The wrist of a bomb disposal robot is a box full of motors and wiring. Its front must be closed, and it carries a camera, a laser and four firing terminals. Positions (y, z) in mm: y from the centre line, z up from the bearing seat under the box floor.

- Side walls: inner faces at y = ±72, standing 5 proud of floor and roof.
- Floor z = 0 to 12 (from −3 beyond y = ±30), roof z = 235 to 243, with M4 threads in their front edges at (±58, 6) and (±58, 239).
- Camera bracket: M5 screws at (±30, 145) and (±30, 181). It carries about 1 kg, 135 ahead.
- Laser bracket: M5 screw at (14, 32). Its lead's grommet needs a 6.5 hole at (32, 55).
- Camera cable gland, M12 × 1.5, at (40, 113).
- Terminals with M8 bushes at (±20, 85) and (±45, 85).
- Removable for wiring; IP55.
- 30 a year.

The panel is a flat plate of aluminium 6061-T6, 5 mm thick, cut by laser, drilled in a jig and powder coated.

At 5 mm it lies flush with the side walls and gives each M5 screw one diameter of thread. Both brackets therefore mount from outside, and no loose nuts sit among the wiring. The camera's moment is only about 1 × 9.81 × 0.135 = 1.3 N m at rest, spread over four screws. The gland and the terminals screw into the plate in the same way.

It is 142.6 mm wide, so it drops between the walls with 0.7 mm on each side for paint and liquid gasket. Its 243 mm height laps the edges of floor and roof, which gives the gasket a seat 12 mm high below and 8 mm above. Four M4 screws through 4.5 mm holes hold it, and taking them out opens the box.

The part in CadQuery (millimetres):

```python
"""Wrist front panel. Here z runs up from the wrist's pitch axis, so the brief's z = 0, the bearing seat, lies at z = -317.
x = 0 is the panel's inner face, x points out of the box, and y to the robot's left."""

import cadquery as cq

GLAND_D = 12
CLEAR = {3: 3.4, 4: 4.5, 5: 5.5, 6: 6.6, 8: 9, 10: 11, 12: 13.5}  # ISO 273
LEAD_GROMMET = (2.5, 6.5, 8, 1.5)
WRIST_Y = 82
WRIST_SIDE_T = 10
WRIST_Z = (-305, -82)
ROOF_T = 8
WRIST_FLOOR_T = 12
PANEL_T = 5
PANEL_SCREW_Y = 58
FRONT_POSTS = [(-45, -232), (-20, -232), (45, -232), (20, -232)]
CAMERA_GLAND, LASER_SCREW, LASER_HOLE = (40, -204), (14, -285), (32, -262)
WRIST_BRACKET_SCREWS = [(y, z) for y in (-30, 30) for z in (-172, -136)]
ROLL_Z = WRIST_Z[0] - WRIST_FLOOR_T


def panel_screws():
    heights = (WRIST_Z[0] - WRIST_FLOOR_T / 2, WRIST_Z[1] + ROOF_T / 2)
    return [(y, z) for y in (-PANEL_SCREW_Y, PANEL_SCREW_Y) for z in heights]


def make_wrist_panel(glands):
    top = WRIST_Z[1] + ROOF_T
    return (
        cq.Workplane("YZ")
        .moveTo(0, (ROLL_Z + top) / 2)
        .rect(2 * (WRIST_Y - WRIST_SIDE_T - 0.7), top - ROLL_Z)
        .extrude(PANEL_T)
        .edges("|X")
        .fillet(2)
        .pushPoints(panel_screws())
        .circle(CLEAR[4] / 2)
        .cutThruAll()
        .pushPoints(glands)
        .circle(GLAND_D / 2)
        .cutThruAll()
    )


result = (
    make_wrist_panel([CAMERA_GLAND])
    .pushPoints(WRIST_BRACKET_SCREWS + [LASER_SCREW])
    .circle(5 / 2)
    .cutThruAll()
    .pushPoints(FRONT_POSTS)
    .circle(8 / 2)
    .cutThruAll()
    .pushPoints([LASER_HOLE])
    .circle(LEAD_GROMMET[1] / 2)
    .cutThruAll()
)
```
